A round cap hides a screw in the painted side cover of a laboratory cabinet; it is pushed on by thumb and prised off for service. Measured inward from the cover's outer face, the screw sits in a 20 mm recess, 7 mm deep, on a 12 mm post; its head reaches to 1 mm below the face, and under the head lies a steel washer, 15 mm across, between 3.8 and 4.8 mm deep. Only the washer may hold the cap. The room is at 15 to 30 °C, and 1,600 caps are needed a year.

The washer's edge is the only thing to grip, so the cap has a round skirt with a bead that snaps behind it. The bead is 14.3 mm across inside and the washer 15 mm, which stretches the skirt by about 5% for a moment. Polypropylene takes that repeatedly, and 1,600 a year justify a small injection mould.

A 33 mm rim, 2.5 mm thick, covers the 20 mm recess and rests on the face. The skirt reaches 6.6 mm deep and stays 0.4 mm off the recess floor, so the rim seats first. A tapered mouth, 15.4 mm wide, centres the cap on the washer. Inside there is 1.3 mm over the screw head.

The skirt tapers inside and out for release, and the shallow bead strips off the core. The mould parts under the rim, whose outer edge is rounded by 1.5 mm. This puts the skirt's outside in the same half as the core, where the skirt has no room to widen by the bead's 0.4 mm. The core must therefore first move out together with the cap, by 7 mm, until the skirt is free; only then is the cap pushed off it.

The model, in build123d:

```python
"""Cheek cap. The bead in its skirt snaps behind the screw's washer."""

from build123d import *

def turned(profile, mode=Mode.ADD):
    """Revolves (radius, z) corners about Z."""
    with BuildSketch(Plane.XZ) as section:
        Polygon(*profile, align=None)
    revolve(section.sketch, Axis.Z, mode=mode)


with BuildPart() as cap:
    turned([(0, 2.5), (16.4, 2.5), (16.5, 0), (8.9, 0), (8.7, -6.6), (7.7, -6.6), (7.15, -5.6), (7.15, -5.2), (7.53, -4.8), (7.45, 0.3), (0, 0.3)])
    fillet(cap.edges().sort_by(Axis.Z)[-1], 1.5)

result = cap.part
```
